- A V-ring seal turns with the hub of a robot's wrist and wipes a flat face on the forearm. This piece backs the seal and shields it.
- Measured outward from the wiped face: the seal's back must be held at 7 mm, and a lever plate on the same hub begins at 13 mm.
- The hub is 40 mm in diameter. The fitted seal is 50 mm across.
- Loose cables pass close by and must not rub on the seal.
- It turns with the hub, ±120° at 20°/s. The only load is the seal's light push.
- Rain, mud and grit.
- Quantity: 40 a year.

Backing the seal takes a flat ring; keeping cables off it takes a wall round it. One turned piece of 6061-T6 gives both. The ring is 3 mm thick and lies from 7 to 10 mm off the forearm's face, which leaves 3 mm to the lever plate.

A skirt, 56 mm outside and 53 mm inside, reaches from the ring toward the forearm. It clears the 50 mm seal by 1.5 mm all round and stops 1 mm short of the wiped face, so it never rubs, and a cable cannot get in.

The bore is 0.03 mm under the hub's 40 mm. That press fit is enough for the seal's light push and needs no screw in a space this short.

The part in build123d (millimetres):

```python
"""Wrist collar. Pressed on the lever's hub: it backs the V-ring there, and keeps the cables off it.

z runs outward along the hub; the face that the seal wipes lies at z = 25 (FORE_HALF).
"""

from build123d import *

LEAD_IN = 0.5
FACE_SEAL_W = 7
HUB_GRIP = 0.03
FORE_HALF = 25
SEAL_HUB_D = 40
SEAL_ROOM_D = 56
HERE = Location()
ALONG_Y = Plane.XZ.location  # a sketch's x, y, z become x, z, -y


def turned(*corners, frame=HERE, mode=Mode.ADD):
    """Revolves a section through corners (diameter, z) or (diameter, z, chamfer)."""
    with BuildSketch() as section:
        Polygon(*[(d / 2, z) for d, z, *_ in corners], align=None)
        for d, z, *edge in corners:
            if edge:
                chamfer(section.vertices().sort_by_distance((d / 2, z, 0))[0], edge[0])
    revolve(section.sketch.moved(frame * ALONG_Y), axis=Axis.Z.located(frame), mode=mode)


back, bore_d = FORE_HALF + FACE_SEAL_W, SEAL_HUB_D - HUB_GRIP
with BuildPart() as collar:
    turned((bore_d, back), (SEAL_ROOM_D - 3, back), (SEAL_ROOM_D - 3, FORE_HALF + 1), (SEAL_ROOM_D, FORE_HALF + 1), (SEAL_ROOM_D, back + 3, LEAD_IN), (bore_d, back + 3, LEAD_IN))

result = collar.part
```
